A 15 mm shaft in the middle of a robot's forearm is driven at 1:1 from a 20-tooth gear of module 2, 40 mm away. The wheel on that shaft is wanted, 400 a year. Taking the front of the mating teeth as zero, they reach to 20 mm and a 6202 ball bearing's inner ring begins at 28 mm; a circlip on the shaft bears at zero. The bearing lies in a recess behind a circlip with a 30 mm opening, and its outer ring begins at 28.6 mm diameter. The shaft seat measures 15.012 mm and has a key 5 mm wide and 22 mm long, standing 2 mm out. Torque peaks at 20 Nm, and the shaft pushes toward the bearing with about 270 N.

The thrust has to get from the circlip to the bearing, so the wheel doubles as the spacer between them. Its teeth are 20 mm wide and a hub carries on to 28 mm, against the inner ring. At 24 mm across, the hub passes through the bore circlip and stays clear of the outer ring.

The ratio and spacing give 20 teeth of module 2, with a 44 mm tip. The bore is 15 mm, tight on its seat, and runs the full 28 mm, enough to cover the key. At 20 Nm the key bears 2,667 N on 2 x 17 mm, or 78 MPa, so the tight fit is needed to keep it from hammering. At the keyway's corners the hub is only 1.9 mm thick, but most of the key lies under the teeth, where the root is 35 mm across.

It is turned and hobbed from 16MnCr5, case-hardened, and ground in the bore.

The model, in build123d:

```python
"""A6 wheel, along z. The front of its teeth, which is zero in the brief, lies at z = 382 here; z rises toward the bearing."""

from math import acos, cos, degrees, pi, radians, sin, tan
from typing import NamedTuple
from build123d import *

UP = Location()


def polar(radius, angle):
    return radius * cos(radians(angle)), radius * sin(radians(angle))


def spread(count, first=0):
    return [first + 360 * k / count for k in range(count)]


def blends(corners):
    """For each corner (u, v) or (u, v, radius) of a closed outline: the point itself, or the start, middle and end of its arc.
    A negative radius is a chamfer of that size, and gives its two ends."""
    points, out = [Vector(c[0], c[1]) for c in corners], []
    for k, corner in enumerate(corners):
        here, before, after = points[k], points[k - 1] - points[k], points[(k + 1) % len(points)] - points[k]
        if len(corner) < 3 or not corner[2]:
            out.append([here])
            continue
        if corner[2] < 0:
            out.append([here - side.normalized() * corner[2] for side in (before, after)])
            continue
        half = radians(before.get_angle(after)) / 2
        room = [side.length * (0.48 if len(other) > 2 and other[2] else 0.96)
                for side, other in ((before, corners[k - 1]), (after, corners[(k + 1) % len(points)]))]
        back = min(corner[2] / tan(half), *room)
        inward = (before.normalized() + after.normalized()).normalized()
        out.append([here + before.normalized() * back, here + inward * back * (1 - sin(half)) / cos(half),
                    here + after.normalized() * back])
    return out


def outline(corners, at=UP):
    """A face with straight sides and rounded or chamfered corners, in the xy plane of at."""
    turns, edges = blends(corners), []
    for here, following in zip(turns, turns[1:] + turns[:1]):
        edges += [Edge.make_three_point_arc(*here) if len(here) == 3 else Edge.make_line(*here)] if len(here) > 1 else []
        edges.append(Edge.make_line(here[-1], following[0]))
    return Face(Wire(edges)).moved(at)


def box_corners(u0, u1, v0, v1, radius=0):
    return [(u0, v0, radius), (u1, v0, radius), (u1, v1, radius), (u0, v1, radius)]


def prism(corners, z0, z1, at=UP):
    face = corners if isinstance(corners, Face) else outline(corners)
    return Solid.extrude(face.moved(Pos(0, 0, z0)), (0, 0, z1 - z0)).moved(at)


def stepped(start, rows, edge=0.5, bore=False):
    """Corners of a stepped shaft or bore from z = start; a row is a diameter and where it ends. Edges that stand out get a lead-in."""
    sizes, ends = [None, *[d for d, _ in rows], None], [start, *[z for _, z in rows]]

    def lead_in(d, other):
        return -edge if d and (other is None or (other - d if bore else d - other) > 3 * edge) else 0

    return list(dict.fromkeys((d / 2, ends[k + side], lead_in(d, sizes[k + 2 * side])) for k, (d, _) in enumerate(rows) for side in (0, 1)))


class Round(NamedTuple):
    """A turned piece along z: the corners of its outside and of its bore, z rising, and its grooves as (floor diameter, from, to)."""
    outside: list
    bore: list = ()
    grooves: list = ()
    bore_grooves: list = ()

    @property
    def corners(self):
        top, bottom = ([] if self.bore and self.bore[end][0] else [(0, self.outside[end][1])] for end in (-1, 0))
        return [*self.outside, *top, *reversed(self.bore), *bottom]


def section(shape):
    """Half the section of a round piece, to revolve."""
    face = outline(shape.corners)
    for corners in [box_corners(d / 2, d, z0, z1) for d, z0, z1 in shape.grooves] + [box_corners(0, d / 2, z0, z1)
            for d, z0, z1 in shape.bore_grooves]:
        face = (face - outline(corners)).face()
    return face.moved(Location(Plane.XZ))


PRESSURE_ANGLE, BACKLASH = 20, 0.05


def flank(module, teeth, radius):
    """Half the angle of an involute tooth at a radius."""
    pitch = module * teeth / 2
    lean, here = radians(PRESSURE_ANGLE), acos(min(1, pitch * cos(radians(PRESSURE_ANGLE)) / radius))
    return degrees((pi * module - 2 * BACKLASH) / (4 * pitch) + tan(lean) - lean - tan(here) + here)


def tooth_gap(module, teeth, over=0.5):
    """The gap between two teeth, about the x axis, open beyond the tips."""
    pitch = module * teeth / 2
    root, tip = pitch - 1.25 * module, pitch + module + over
    foot = max(root + 0.1 * module, pitch * cos(radians(PRESSURE_ANGLE)))
    one, other = ([polar(r, way * (180 / teeth - flank(module, teeth, r))) for r in (root, foot, (foot + tip) / 2, tip)] for way in (-1, 1))
    return Face(Wire([Edge.make_line(*one[:2]), Edge.make_three_point_arc(*one[1:]), Edge.make_line(one[3], other[3]),
                      Edge.make_three_point_arc(*other[:0:-1]), Edge.make_line(other[1], other[0]), Edge.make_line(other[0], one[0])]))


class Teeth(NamedTuple):
    """Spur teeth from z = start to end, the first on the x axis."""
    module: float
    count: int
    start: float
    end: float

    @property
    def tip(self):
        return self.module * (self.count + 2)

    def gaps(self):
        gap = prism(tooth_gap(self.module, self.count), self.start, self.end)
        return [gap.moved(Rot(0, 0, angle)) for angle in spread(self.count, 180 / self.count)]


def rooms(holes):
    return [hole.room() for hole in holes]


SPIGOT = 5  # how deep the pilots go
KEYS = {15: (5, 5, 3, 22), 16: (5, 5, 3, 32), 19: (6, 6, 3.5, 32), 32: (10, 8, 5, 36), **dict.fromkeys((30, 34, 50), (8, 7, 4, 25))}
PLATE_FRONT = 415
MODULE, PINION, GEAR_WIDTH = 2, 20, 20  # input stages
WHEELS, WHEEL_AT = {"A4": 60, "A5": 60, "A6": PINION}, {"A4": 323, "A5": 355, "A6": 382}  # axis 6 gears down only behind its small mitres, and has an idler here
CROSS_BEARINGS = (38, 76)
SMALL_MITRE = (18, 15, 14, CROSS_BEARINGS[0], 24, 2.5, 45.5)
plate_face = PLATE_FRONT - 2 * SPIGOT
centre_bearing = plate_face + 5  # between a circlip and a shim
wheel_teeth = {axis: Teeth(MODULE, WHEELS[axis], at, at + GEAR_WIDTH) for axis, at in WHEEL_AT.items()}
WHEEL_BORES = {"A4": 50, "A5": 30, "A6": SMALL_MITRE[1]}  # every keyed gear of the wrist is tight on its seat, and is warmed to go on
A6_WHEEL = Round(stepped(WHEEL_AT["A6"], [(wheel_teeth["A6"].tip, wheel_teeth["A6"].end), (SMALL_MITRE[4], centre_bearing)]),
                 stepped(WHEEL_AT["A6"], [(WHEEL_BORES["A6"], centre_bearing)], bore=True))


def key_body(d, middle):
    """A parallel key, or its slot, on the +x side of a shaft of diameter d."""
    width, height, depth, length = KEYS[d]
    with BuildSketch(Plane((d / 2 - depth, 0, middle), x_dir=(0, 0, 1), z_dir=(1, 0, 0))) as slot:
        SlotOverall(length, width)
    return Solid.extrude(slot.sketch.face(), (height, 0, 0))


def keyway_top(d):
    return d / 2 + KEYS[d][1] - KEYS[d][2] + 0.3


def keyway(d, z0, z1):
    return prism(box_corners(0, keyway_top(d), -KEYS[d][0] / 2, KEYS[d][0] / 2), z0, z1)


shape = A6_WHEEL
teeth = wheel_teeth["A6"]
keyed = WHEEL_BORES["A6"]
slots = ()
holes = ()

with BuildPart() as piece:
    revolve(section(shape), Axis.Z)
    if teeth:
        add(teeth.gaps(), mode=Mode.SUBTRACT)
    if keyed:
        add(keyway(keyed, shape.bore[0][1], shape.bore[-1][1]), mode=Mode.SUBTRACT)
    if slots:
        add([key_body(*slot) for slot in slots], mode=Mode.SUBTRACT)
    for kind in sorted({hole.kind for hole in holes}):
        add(rooms(hole for hole in holes if hole.kind == kind), mode=Mode.SUBTRACT)

result = piece.part
```
